- Rear wall of a writing box's base; outside width 460 mm.
- Datum: the lid's hinge axis, in this wall's outer face, 68.5 mm above the floor board's underside. The rim plane lies 0.2 mm below it and rises 7.1° toward the front.
- Floor board: 8 mm thick, edges 4.5 mm inside the box's outside.
- End walls: 12 mm thick, 436 mm apart, ending 4.5 mm short of the outer face.
- Quarter-round brass, 4.5 mm radius, fills the lower edge and both upright corners.
- A rail, its back square to the rim, starts 7 mm inside the outer face at the rim, with its underside 16 mm below the rim. It carries up to 50 N.
- Leather 0.8 mm thick crosses the top, its face 0.6 mm below the rim.
- Hinge leaves, 7 mm wide and 2.5 mm deep, are centred 221.75 mm either side of the middle.
- The opened lid stops flat against the outer face.
- 200 a year, for heated rooms.

Solid mahogany, 12 mm thick and 451 mm long, with the grain lengthwise so that the length stays put. The CNC router cuts the rebates, and an angle fixture sets the 7.1° top. The wall is then varnished, except where floor board, end walls, rail, leather and brass are glued on.

The top lies 1.4 mm below the rim plane: 0.8 mm for the leather and 0.6 mm for its sunk face. Inside, a rebate 16 mm below the rim leaves a 3 mm shelf, so the rail's 50 N stands on wood and not on glue alone. The rebate is square to the rim, so the wood left behind it grows from 7 mm at the top, where it carries the leather, to 9 mm at the shelf.

Each end is rebated 7.5 mm deep. The 4.5 mm tongue that remains laps the end wall and stops short of the corner, where the brass upright goes. Beyond the inside width the top drops to 2.5 mm below the rim, to let the hinges through. The outer face has no other features, since the lid stops against it.

The model, in FreeCAD:

```python
"""Base back. The origin is midway along the outer face, level with the floor board's underside and 68.5 mm below the hinge axis; y runs inward and z up."""

import math

import FreeCAD as App
import Part
from FreeCAD import Vector

WIDTH, DEPTH, HEIGHT = 460, 256, 140
HINGE_Z, JOINT_Z = HEIGHT / 2, 102  # the lid joint, at the back and at the front
GAP = 0.4  # between the shut rims
BAIZE = 1.5
WALL = 12
PANEL = 8
FIT = 0.2
INSIDE = WIDTH - 2 * WALL
EDGE = 4.5  # radius of the quarter round
LEAF_T = 2.5
FOLD = 23.75
LEATHER = 0.8
SUNK = 0.6  # the writing surface lies below the rims, which leaves room for glue and for the leather's fold
RAIL_BACK = 7
RAIL_H = 16

# The rim of the base, as seen from the back wall: it rises towards the front
slope = math.degrees(math.atan2(JOINT_Z - HINGE_Z, DEPTH))
rim = App.Placement(Vector(0, 0, HINGE_Z - BAIZE), App.Rotation(Vector(1, 0, 0), slope)).multiply(
    App.Placement(Vector(0, 0, -GAP / 2), App.Rotation())
)

# A wall, rebated for its panel and for the ends. Each joint leaves a corner for the brass.
start = EDGE - WIDTH / 2
profile = [(0, EDGE), (EDGE, EDGE), (EDGE, PANEL), (WALL, PANEL), (WALL, HEIGHT), (0, HEIGHT), (0, EDGE)]
wall = Part.Face(Part.makePolygon([Vector(start, y, z) for y, z in profile])).extrude(Vector(-2 * start, 0, 0))
above = Part.makeBox(2 * WIDTH, 2 * WIDTH, HEIGHT, Vector(-WIDTH, -WIDTH, -(SUNK + LEATHER)))
above.Placement = rim
ends = [
    Part.makeBox((WIDTH - INSIDE) / 2, WALL - EDGE, HEIGHT, Vector(x, EDGE, 0))
    for x in (-WIDTH / 2, INSIDE / 2)
]

# rebate for the rail
rail = Part.makeBox(WIDTH, FOLD - RAIL_BACK, RAIL_H, Vector(-WIDTH / 2, RAIL_BACK, -RAIL_H))
rail.Placement = rim

# notches for the hinges
notches = [
    Part.makeBox((WIDTH - INSIDE + FIT) / 2, WALL + FOLD, LEAF_T, Vector(x, -WALL, -LEAF_T))
    for x in (-WIDTH / 2, (INSIDE - FIT) / 2)
]
for notch in notches:
    notch.Placement = rim

result = wall.cut(above)
for tool in ends + [rail] + notches:
    result = result.cut(tool)
result = result.removeSplitter()
Part.show(result)
```
